We need the top and back of a U-shaped magnet track, 270 mm long, for a linear motor stage, 250 a year; it carries 18 magnets (34 × 14 × 5 mm, 15 mm pitch) facing down, returns their flux, and bears a 6 mm scale tape on its back, centred 17 mm up. Measured from the base's floor and its 1 mm high rear shoulder, the magnets lie 9 to 43 mm out with their backs 22.5 up, a moving coil blade reaches in to 7.4 mm from the shoulder, a carriage passes 26.6 up, and the lower magnet plate meets this part 8.5 up, from 1 mm out. All screws are M3, 4 mm out, at 30 mm pitch: plate clearance holes from x = -130, for screws from below, and from -120, for bolts whose nuts sit in the plate's underside, up to 3.3 mm above the floor, with corners reaching to 0.8 mm from the shoulder (nine each), and base threads from -110 to 130, except at x = 10, where the thread is in the plate; the two magnet rows attract with 700 N.

The part must carry flux and hold a slot open against 700 N, so it is mild steel, milled and nickel-plated. The top is 3.5 mm thick. Over the 34 mm overhang the pull bends it to 700 × 17 / (270 × 3.5² / 6) = 22 MPa.

The spine is stepped. Beside the magnets it is 9 mm deep, which gives them an edge to lie against. Lower down it is 6.7 mm, leaving 0.7 mm to the coil blade. A 1 mm skirt runs down to 0.2 mm above the floor, so the same back face that carries the scale also meets the shoulder. The nuts' corners would run 0.2 mm into the skirt, so it is notched to 3.3 mm above the floor, at the screws from below too.

The top lies 0.6 mm under the carriage, so screw heads must sink: 18 notches, 5.8 wide and 3.3 deep, take 3 mm heads. They open to the back, since a closed bore would leave a 1.1 mm wall. Nine M3 threads, 6.5 deep, face the lower plate.

The model, in build123d:

```python
"""Yoke. The base's floor is at z = 12.5 and its rear shoulder at y = -24; out from the shoulder is +Y, and x = 0 is mid-length."""

from build123d import *

PITCH = {2: 0.4, 3: 0.5, 4: 0.7, 6: 1}
CLEAR = {2: 2.4, 3: 3.4, 4: 4.5, 6: 6.6}
THREAD_DEPTH = 6.5  # blind threads
BREAK = 0.3
FLOOR_Z = 12.5
POLE, POLES = 15, 18
TRACK_L, TRACK_H, TRACK_BACK, TRACK_FRONT = POLE * POLES, 26, -24, 19
SLOT_Z, TRACK_TOP = FLOOR_Z + TRACK_H / 2, FLOOR_Z + TRACK_H
YOKE_T, SPINE_Y = 3.5, -15
MAGNET_T = 5
SLOT_H = TRACK_H - 2 * (YOKE_T + MAGNET_T)  # wide enough for a potted winding that stays under 5 A/mm2
JOINT_Y, JOINT_Z, NOSE_Y = TRACK_BACK + 1, SLOT_Z - SLOT_H / 2, -17.3  # the rebate, and room for the coils' end turns
TRACK_SCREW_Y, NOTCH_Y, NOTCH_W, NOTCH_DEPTH = -20, -19.2, 5.8, 3.3  # a notch also keeps a nut from turning
YOKE_TAPS, YOKE_BOLTS, YOKE_MOUNTS = ([(first - TRACK_L / 2 + 2 * POLE * k, TRACK_SCREW_Y) for k in range(POLES // 2)] for first in (5, 15, 25))
UPPER_NOTCHES, LOWER_NOTCHES = YOKE_BOLTS + YOKE_MOUNTS, YOKE_TAPS + YOKE_BOLTS
FIT = 0.2  # gap between the skirt and the base's floor
DOWN = (Align.CENTER, Align.CENTER, Align.MAX)
FROM_BELOW = (180, 0, 0)


def block(x0, x1, y0, y1, z0, z1, mode=Mode.ADD):
    with Locations((x0, y0, z0)):
        Box(x1 - x0, y1 - y0, z1 - z0, align=Align.MIN, mode=mode)


def at(points, z, turn=(0, 0, 0)):
    return [Location((x, y, z), turn) for x, y in points]


def drilled(places, d, depth):
    with Locations(*places):
        Cylinder(d / 2, depth, align=DOWN, mode=Mode.SUBTRACT)


def tapped(places, m, depth=THREAD_DEPTH):
    drilled(places, m, depth)
    drilled(places, m - PITCH[m], depth + 3 * PITCH[m])


def notches(screws, z):
    with BuildSketch(Plane.XY.offset(z)) as slots, Locations(*[(x, TRACK_BACK) for x, _ in screws]):
        SlotCenterToCenter(2 * (NOTCH_Y - TRACK_BACK), NOTCH_W, rotation=90)
    extrude(slots.sketch, NOTCH_DEPTH, mode=Mode.SUBTRACT)


x, ceiling = TRACK_L / 2, TRACK_TOP - YOKE_T
with BuildPart() as yoke:
    block(-x, x, TRACK_BACK, TRACK_FRONT, ceiling, TRACK_TOP)
    chamfer(yoke.edges().group_by(Axis.Z)[-1], BREAK)
    block(-x, x, TRACK_BACK, SPINE_Y, JOINT_Z + SLOT_H, ceiling)
    block(-x, x, TRACK_BACK, NOSE_Y, JOINT_Z, ceiling)
    block(-x, x, TRACK_BACK, JOINT_Y, FLOOR_Z + FIT, ceiling)
    notches(UPPER_NOTCHES, TRACK_TOP - NOTCH_DEPTH)
    notches(LOWER_NOTCHES, FLOOR_Z)
    drilled(at(UPPER_NOTCHES, TRACK_TOP), CLEAR[3], TRACK_H)
    drilled(at(YOKE_TAPS, TRACK_TOP), 3 - PITCH[3], TRACK_H)
    tapped(at(YOKE_TAPS, JOINT_Z, FROM_BELOW), 3)

result = yoke.part
```
